Job: close the top of a walking robot's hollow foot and join it to the leg. Places are from the foot's middle, x across and y along the direction of travel.

- The foot shell's top is 88 mm across and 96 mm long. Four M5 bolts come up from it at x ±33, y ±37 and take nuts above the plate.
- The leg ends in a flat plate, 34 × 80 mm and 12 mm thick, with 5.5 mm holes at x ±12, y ±18. Students must be able to take the foot off from above with one spanner.
- A cable socket with an M8 × 1 stem, 8 mm long, stands at x −29, y 0.
- The ground is 62 mm below the plate. It pushes with up to 155 N along travel, 85 N sideways and 115 N upward.
- Stones and dust. Two a year.

A flat plate does the job, so I cut it by laser from 6 mm 6061 plate, then drill and tap it. It is 80 × 88 mm with 3 mm corners, 4 mm inside the shell's edge all round, where stones are less likely to catch it.

Threads set the thickness. Four M5 holes at ±12, ±18 hold studs that stay in the plate, so the foot comes off by undoing four nuts above the leg's plate. The studs go in with thread locker, or they would turn with their nuts. Six millimetres give 1.2 diameters of thread, and six turns for the M8 × 1 socket. The shell's bolts pass through 5.5 mm holes.

Bending is small. 155 N × 62 mm is 9.6 N m, or 130 N on each pair of bolts 74 mm apart. Their lever to the studs is 19 mm, which gives 2.5 N m. Across the stud holes 70 mm of width remain, and the stress there is 6 MPa.

The part in CadQuery (millimetres):

```python
"""Foot plate."""

import cadquery as cq

CLEAR = {3: 3.4, 4: 4.5, 5: 5.5, 6: 6.6, 8: 9.0, 10: 11.0}
SMALL_PLUG_D = 8
MOUNT_HOLES = [(x, y) for x in (-12, 12) for y in (-18, 18)]
FOOT_PLATE_T, FOOT_PLATE_W, FOOT_PLATE_L = 6, 80, 88
FOOT_BOLT = (33, 37)
FOOT_CABLE_AT = (-29, 0)


def corners(x, y):
    return [(x, y), (-x, y), (-x, -y), (x, -y)]


def make_foot_plate():
    return (
        cq.Workplane("XY")
        .box(FOOT_PLATE_W, FOOT_PLATE_L, FOOT_PLATE_T, centered=(True, True, False))
        .edges("|Z")
        .fillet(3)
        .faces(">Z")
        .workplane(origin=(0, 0, FOOT_PLATE_T))
        .pushPoints(MOUNT_HOLES)
        .hole(5)
        .pushPoints(corners(*FOOT_BOLT))
        .hole(CLEAR[5])
        .pushPoints([FOOT_CABLE_AT])
        .hole(SMALL_PLUG_D)
    )


result = make_foot_plate()
```
